- Lid over the cleaning opening on top of a hydraulic oil tank.
- It closes a welded ring, 150 mm outside and 100 mm bore, with six M6 threads evenly spaced on a 128 mm circle.
- Between them lies a 2 mm rubber gasket, squeezed to 1.7 mm.
- Hot oil splashes below; dust and water from hosing above. The tank is vented, so there is no pressure.
- Opened in a rental yard with a spanner, perhaps once a season.
- 150 a year.

The seal depends on what happens between the bolts. They stand 64 mm apart, and a thin lid bows up there and lets the gasket go slack. I use 4 mm S235, eight times as stiff as 2 mm, and it stays flat enough without a pressed rim or ribs.

So it remains a plain disc straight off the laser: 150 mm across to match the ring, and six 7 mm holes that leave the M6 bolts some room. The pattern is even, so it goes back on in any of six positions.

Powder coat goes on the outside only. The gasket then seats on bare steel, and no paint can flake into the oil, which keeps the inside from rusting.

The model, in build123d:

```python
"""Cleanout cover."""

import math
from build123d import *

CLEAN_OUT_D = 150
CLEAN_OUT_CIRCLE = 128
COVER_T = 4


def circle_of(diameter, count, first=45):
    return [(diameter / 2 * math.cos(a), diameter / 2 * math.sin(a)) for a in (math.radians(first + 360 * k / count) for k in range(count))]


def holes(points, diameter):
    """Discs at points, to take out of a sketch."""
    discs = [Face(Wire.make_circle(diameter / 2, Plane((x, y, 0)))) for x, y in points]
    return Sketch(discs)


thickness = COVER_T
bore = 0
screw_hole = 7

with BuildPart() as disc:
    with BuildSketch():
        Circle(CLEAN_OUT_D / 2)
        if bore:
            Circle(bore / 2, mode=Mode.SUBTRACT)
        add(holes(circle_of(CLEAN_OUT_CIRCLE, 6, 0), screw_hole), mode=Mode.SUBTRACT)
    extrude(amount=thickness)

result = disc.part
```
